A gas spring holds a truck's steering tiller upright, and its upper eye needs a pin. The pin crosses the tiller's stem, which has two side plates, each 4.76 mm thick with a reamed 6 mm hole; their outer faces are 61.2 mm apart. The eye is 6 mm thick with a 6.1 mm bore, and spacers keep it midway between the plates. It pushes with 250 N and swings on the pin each time the tiller is pulled down. The pin must not turn in the plates and wear them, and a fitter has to be able to change the spring with hand tools. Make 60 a year for dry indoor use.

The eye fixes the diameter at 6 mm, so the question is whether that is strong enough. With 250 N in the middle of a 56 mm span, the bending moment is 3.5 N m. On a 5.92 mm shank that makes 173 MPa, which C45 takes.

An 11 mm head rests on one plate. Just under it, the first 3.8 mm of the shank is 6.04 mm in diameter and is pressed into that plate, so the eye turns on the pin and the pin stays still. The rest, at 5.92 mm, slides through the spacers, the eye and the far plate.

A groove for a standard 6 mm circlip starts 0.7 mm beyond the far plate. To change the spring, the fitter takes off the ring and taps the pin back out.

It is turned from bar and zinc-plated.

CAD program (build123d, mm):

```python
"""Tiller spring pin."""

import functools
import math
from build123d import *

T5 = 4.76
T6 = 6.35
CIRCLIP = {6: (5.7, 0.7), 8: (7.6, 0.8), 12: (11.5, 1), 20: (19, 1.2), 25: (23.9, 1.2), 35: (33, 1.5)}  # DIN 471: groove, thick
PIN_PLAY, SMALL_PIN_PLAY, PIN_FLOAT, PIN_END = 0.2, 0.08, 0.7, 4
SMALL_STRUT = (6, 15, 6, 60, 185)
PIN_PRESS = 0.05
SMALL_PIN_PRESS = 0.04
CHEEK_IN = 19
STEM_IN = CHEEK_IN + T6 + 0.5
STEM_OUT = STEM_IN + T5
TILLER_SPRING_PIN = SMALL_STRUT[0]


def outline(corners, mode=Mode.ADD):
    """A closed outline through corners (u, v) or (u, v, radius)."""
    points, turns = [Vector(c[0], c[1]) for c in corners], []
    for k, corner in enumerate(corners):
        here, r = points[k], corner[2] if len(corner) > 2 else 0
        back, on = (points[k - 1] - here).normalized(), (points[(k + 1) % len(points)] - here).normalized()
        half = math.radians(back.get_angle(on)) / 2
        reach = r / math.tan(half)
        turns.append([here + back * reach, here + (back + on).normalized() * (r / math.sin(half) - r), here + on * reach] if r else [here])
    edges = []
    for turn, following in zip(turns, turns[1:] + turns[:1]):
        if len(turn) > 1:
            edges.append(Edge.make_three_point_arc(*turn))
        if (following[0] - turn[-1]).length > 1e-6:
            edges.append(Edge.make_line(turn[-1], following[0]))
    add(Face(Wire(edges)), mode=mode)


def turned(profile):
    """A round piece about z, from corners (diameter, z)."""
    with BuildPart() as piece:
        with BuildSketch(Plane.XZ):
            outline([(d / 2, *rest) for d, *rest in profile])
        revolve(axis=Axis.Z)
    return piece.part


def clip_groove(d, z, way=1, shaft=None):
    """Corners of a DIN 471 groove that starts at z."""
    groove, thick = CIRCLIP[d]
    far = z + way * (thick + 0.1)
    return [(shaft or d, z), (groove, z), (groove, far), (shaft or d, far)][::way]


@functools.cache
def headed_pin(d, grip, seat):
    """The head bears on z = 0, the circlip stands past the grip. The seat under the head is pressed in, so that the pin doesn't turn."""
    head, end = d + 5, grip + PIN_FLOAT + PIN_END
    tight, shank = (d + PIN_PRESS, d - PIN_PLAY) if d > 12 else (d + SMALL_PIN_PRESS, d - SMALL_PIN_PLAY)
    neck, bevel = [(tight, 0), (tight, seat - 1), (shank, seat - 0.4)], 0.6 if d > 6 else 0.3
    return turned([(0, -3), (head - 1, -3), (head, -2.5), (head, 0), *neck, *clip_groove(d, grip + PIN_FLOAT, shaft=shank), (shank, end - bevel), (shank - 2 * bevel, end), (0, end)])


result = headed_pin(TILLER_SPRING_PIN, 2 * STEM_OUT, T5)
```
